This part joins the wheeled base of a 30 kg robot to its upper body. Sizes are in mm from its centre, x forward negative, y across.

- Posts below, M5: (±138, ±112). Posts above, M5: (±72, ±112). Mast ends above, M5: (±10, ±55).
- Wheel guide rods below end in 8 mm spigots, 2.5 long, with M5 screws: (±50, ±164). They must not shift.
- On top, held by M4 screws from above: (92, ±66), (±41, ±115), (0, ±166).
- Screw heads 7.6 wide hang from the computer's plate at x 54.5 and 129.5, y ±37.5.
- Circuit board, M3, 7 above its top face: x −130 and −34, y −80, 16 and 80.
- A key must reach screws below at (±118, ±165).
- Cables pass at the centre and at (−106, ±106); air must rise at front and rear.

A push on the body brings 31 N m fore and aft. The skin leaves 185 in x and 190 in y. Yearly need: 20.

Nearly everything here is a hole in the right place, so a flat laser-cut plate suits it. I take 5052-H32 aluminium, 3 mm thick and 350 × 352 mm, because the plate sits above the wheels, where weight is less welcome.

The push puts 31 N m / 0.276 m = 112 N on each pair of lower posts, 56 N a post. Over the 66 mm to the upper post that is 3.7 N m. If 100 mm of width carries it, the stress is about 24 MPa, far below yield.

Holes for clinch nuts and standoffs, and the four 8 mm spigot seats, are drilled or reamed to size after cutting, since their fit matters more than a laser edge gives. Clinch nuts let the units on top be screwed down from above.

Ten-millimetre holes clear the computer's screw heads and let a key through to the screws below. Three 30 mm holes take grommets for the cables. A slot 150 × 12 mm at front and rear lets air rise.

The model, in CadQuery:

```python
"""Deck."""

import cadquery as cq

PLATE = 3.04
DECK_L = 350
DECK_W = 352
POST_Y = 112
LOW_POST_X = 138
HIGH_POST_X = 72
MAST_Y = 55
MAST_CORE_X = 10
FOOT_X = 118
FOOT_Y = 165
ARM_Y = 166
GROMMETS, GROMMET_D, VENT_X, VENT_L, VENT_W = [(0, 0), (-106, -106), (-106, 106)], 30, 160, 150, 12
ROD_X = 50
ROD_Y = 164
SPIGOT_D = 8
COMPUTER_X = 92
VESA = 75
COMPUTER_PLATE_Y = 66
UNIT_Y = 115
UNIT_HOLES = 82
BOARD_X = -82
BOARD_HOLES = [(x, y) for x in (-48, 48) for y in (-80, 16, 80)]
CLEAR = {3: 3.4, 4: 4.5, 5: 5.5}
CLINCH_HOLE = 5.4
STANDOFF_HOLE = 4.2


def four(x, y):
    return [(-x, -y), (-x, y), (x, -y), (x, y)]


LOW_POSTS, HIGH_POSTS, RODS = four(LOW_POST_X, POST_Y), four(HIGH_POST_X, POST_Y), four(ROD_X, ROD_Y)
MAST_CORES = four(MAST_CORE_X, MAST_Y)
COMPUTER_SCREWS, COMPUTER_PLATE_SCREWS = [(COMPUTER_X + x, y) for x, y in four(VESA / 2, VESA / 2)], [(COMPUTER_X, -COMPUTER_PLATE_Y), (COMPUTER_X, COMPUTER_PLATE_Y)]
BOARD_SCREWS = [(BOARD_X + x, y) for x, y in BOARD_HOLES]
FOOT_SCREWS = four(FOOT_X, FOOT_Y)
UNIT_SCREWS, ARM_SCREWS = four(UNIT_HOLES / 2, UNIT_Y), [(0, -ARM_Y), (0, ARM_Y)]


plate = (
    cq.Workplane("XY")
    .box(DECK_L, DECK_W, PLATE, centered=(True, True, False))
    .edges("|Z")
    .fillet(20)
    .faces(">Z")
    .workplane(origin=(0, 0, PLATE))
    .pushPoints(LOW_POSTS + HIGH_POSTS + MAST_CORES)
    .hole(CLEAR[5])
    .pushPoints(RODS)
    .hole(SPIGOT_D)
    .pushPoints(COMPUTER_SCREWS + FOOT_SCREWS)
    .hole(10)  # room for the heads of the first, and for the key to the second
    .pushPoints(UNIT_SCREWS + ARM_SCREWS + COMPUTER_PLATE_SCREWS)
    .hole(CLINCH_HOLE)
    .pushPoints(BOARD_SCREWS)
    .hole(STANDOFF_HOLE)
    .pushPoints(GROMMETS)
    .hole(GROMMET_D)
    .pushPoints([(-VENT_X, 0), (VENT_X, 0)])
    .slot2D(VENT_L, VENT_W, 90)
    .cutThruAll()
)

result = plate
```
